Up to 635 rpm and 0.051 N m at stall: that is the duty of this compound gear in a servo's train. It turns on a fixed 1.5 mm steel pin, in grease.

The pin rises from the top of a fixed hood; call that top z 0 (mm). The gear rests there. The hood is 3.4 across at the top, widens to 5.8 at z −3, and goes on down at up to 6.0.

Both mates are on one axis, 7.6 from the pin, 20°:

- Driver: 10 teeth, module 0.3, shift +0.55, tip 3.8, z −4.4 to −2.4. Just below it is a wheel 11.65 across, top at −4.4.
- Driven: 29 teeth, module 0.4, shift −0.45, tip 12.06, z 3.2 to 6. Under it, from z −1.9, is a pinion 5.72 across.

A fixed stop lies at z 6.4; leave 0.2 float. The input reduction is 4.1. Make 200,000 a year.

The driver is below the face on which this gear rests, so the gear has to reach down round the hood. It becomes a cup: 6.6 mm inside at the mouth, with a wall of about 1.1 mm, clearing the hood by about 0.35 mm where it is tightest.

The wheel forms the cup's rim. It has 41 teeth, a 12.56 mm tip circle and 1.5 mm of face from z −3.9 to −2.4, which leaves 0.5 mm to the rotating parts above and below.

On the cup stands a 9-tooth pinion, tip 4.64 mm, from z 1 to 6. It covers the driven wheel's whole face. A smooth hub 0.2 mm high meets the stop, so the teeth never rub on it.

The 1.55 mm bore is 6.2 mm long and keeps the overhung wheel from tilting.

Roots reach an estimated 68 MPa at stall, to be tested, hence glass-filled nylon. It is injection moulded in one piece through three pin gates in the wheel's underside.

CAD program (CadQuery, mm):

```python
"""Second gear: dished over the hood, with a tall pinion.

The solid's z 0 is the wheel's underside, which is z -3.9 in the brief. GEAR_1_Z, GEAR_2_Z, GEAR_TOP and HOOD_TOP are heights in the servo.
"""

import math
import cadquery as cq

LEAD_IN = 0.3
INSIDE_R = 0.3
RUN = 0.05
GATE_D, GATE_STUB, GATE_DIMPLE_D, GATE_DIMPLE_DEPTH = 0.6, 0.12, 1.6, 0.2  # the stub of a gear's pin gate stays below its face


class Stage:
    def __init__(self, module, pinion, wheel, centres, shift, pinion_tip, wheel_tip, backlash):
        self.module, self.pinion, self.wheel, self.centres = module, pinion, wheel, centres
        self.shift, self.pinion_tip, self.wheel_tip, self.backlash = shift, pinion_tip, wheel_tip, backlash


STAGE_2 = Stage(0.3, 10, 41, 7.6, 0.55, 3.8, 12.56, 0.2)
STAGE_3 = Stage(0.4, 9, 29, 7.6, 0.45, 4.64, 12.06, 0.16)
PRESSURE_ANGLE, TIP_GAP = 20, 0.25  # the gap in modules
GEAR_GAP = 0.5
GEAR_1_FACE = 1.0
GEAR_2_FACE = 1.5
GEAR_1_Z = 24.8
GEAR_2_Z = GEAR_1_Z + GEAR_1_FACE + GEAR_GAP
GEAR_TOP = 36.2
GEAR_2_HUB_D = 2.9
GEAR_2_HUB_H = 0.2
GEAR_2_GATE_R = 4.3
DOME_D, DOME_T, DOME_DRAFT = 6.6, 1.0, 3  # the cup over the hood: inside at the mouth, roof, draft in degrees
PIN_D = 1.5
HOOD_TOP = 30.2


def polar(radius, angle):
    return radius * math.cos(angle), radius * math.sin(angle)


def turned(points):
    """A half section of (radius, z) points, revolved about the upright axis."""
    return cq.Workplane("XZ").polyline(points).close().revolve(360, (0, 0), (0, 1))


def teeth(z, stage, pinion):
    """The involute outline of a stage's pinion or wheel at height z, with a tooth on +x. Each root is one arc, tangent to both flanks."""
    module, alpha, both = stage.module, math.radians(PRESSURE_ANGLE), stage.pinion + stage.wheel
    working = math.acos(module * both / 2 * math.cos(alpha) / stage.centres)
    gears = [(stage.pinion, stage.pinion_tip / 2), (stage.wheel, stage.wheel_tip / 2)]
    (count, tip), (mate_count, mate_tip) = gears if pinion else gears[::-1]
    base, mate_base = (module * n / 2 * math.cos(alpha) for n in (count, mate_count))

    def involute(angle):
        return math.tan(angle) - angle

    shifted, spread = 2 * stage.shift * math.tan(alpha), both * (involute(working) - involute(alpha))
    thickness = math.pi / 2 + (shifted - stage.backlash if pinion else spread - shifted)
    half_tooth = thickness / count + involute(alpha)

    def flank(roll, tooth, side):
        angle = 2 * math.pi * tooth / count + side * (half_tooth - involute(math.atan(roll)))
        return polar(base * math.hypot(1, roll), angle)

    def root(roll):
        normal = math.pi / count - half_tooth + roll
        return base * (roll + (1 - math.sin(normal)) / math.cos(normal))

    # The flank runs down past the lowest contact, until the root clears the mate's tip
    start = max(stage.centres * math.sin(working) - math.sqrt(mate_tip ** 2 - mate_base ** 2), 0) / base
    while start > 0 and root(start) > stage.centres - mate_tip - TIP_GAP * module:
        start = max(start - 0.002, 0)
    end = math.sqrt((tip / base) ** 2 - 1)
    rolls = [math.sqrt(start ** 2 + (end ** 2 - start ** 2) * (k / 5) ** 1.5) for k in range(6)]
    plan = cq.Workplane("XY", origin=(0, 0, z)).moveTo(*flank(start, 0, -1))
    for tooth in range(count):
        plan = (
            plan.spline([flank(roll, tooth, -1) for roll in rolls[1:]], includeCurrent=True)
            .threePointArc(polar(tip, 2 * math.pi * tooth / count), flank(end, tooth, 1))
            .spline([flank(roll, tooth, 1) for roll in rolls[-2::-1]], includeCurrent=True)
            .threePointArc(polar(root(start), 2 * math.pi * (tooth + 0.5) / count), flank(start, tooth + 1, -1))
        )
    return plan.close()


def gate_places(stage, radius, z):
    """Three gates in a ring on a stage's wheel, so spaced that the fronts of the melt meet inside teeth and not in their roots."""
    odd = stage.wheel % 2
    step = 2 * round((stage.wheel / 3 - odd) / 2) + odd
    return [(*polar(radius, 2 * math.pi * (odd / 2 + k * step) / stage.wheel), z) for k in (-1, 0, 1)]


def gate_dimple():
    """The recess round the stub of a gate, which goes up into the gear."""
    return turned([
        (0, 0),
        (GATE_DIMPLE_D / 2, 0),
        (GATE_DIMPLE_D / 2 - GATE_STUB, GATE_DIMPLE_DEPTH),
        (GATE_D / 2 + GATE_STUB / 4, GATE_DIMPLE_DEPTH),
        (GATE_D / 2, GATE_DIMPLE_DEPTH - GATE_STUB),
        (0, GATE_DIMPLE_DEPTH - GATE_STUB),
    ])


GEAR_2_GATES = gate_places(STAGE_2, GEAR_2_GATE_R, 0)


def socket(diameter, mouth, floor):
    """A seat or bore on the axis, with a lead-in at its mouth."""
    r, lead = diameter / 2, math.copysign(LEAD_IN, floor - mouth)
    return turned([(0, mouth), (r + LEAD_IN * 0.7, mouth), (r, mouth + lead), (r, floor), (0, floor)])


ceiling, top = HOOD_TOP - GEAR_2_Z, GEAR_TOP - GEAR_2_Z
dome = (
    cq.Workplane("XY", origin=(0, 0, GEAR_2_FACE))
    .circle(DOME_D / 2 + DOME_T)
    .extrude(ceiling + DOME_T - GEAR_2_FACE, taper=DOME_DRAFT)
)
pinion = teeth(ceiling + DOME_T, STAGE_3, True).extrude(top - ceiling - DOME_T)
hub = cq.Workplane("XY", origin=(0, 0, top)).circle(GEAR_2_HUB_D / 2).extrude(GEAR_2_HUB_H)
cup = cq.Workplane("XY").circle(DOME_D / 2).extrude(ceiling, taper=DOME_DRAFT)

gear = (
    teeth(0, STAGE_2, False)
    .extrude(GEAR_2_FACE)
    .union(dome)
    .union(pinion)
    .union(hub)
    .cut(cup)
)
# The full circles at the foot of the dome and round the cup's ceiling
gear = gear.edges(
    cq.selectors.BoxSelector((-0.1, -0.1, GEAR_2_FACE - 0.1), (0.1, 0.1, ceiling + 0.1))
).fillet(INSIDE_R)
gear = gear.cut(socket(PIN_D + RUN, ceiling, top + GEAR_2_HUB_H))
for place in GEAR_2_GATES:
    gear = gear.cut(gate_dimple().translate(place))

result = gear
```
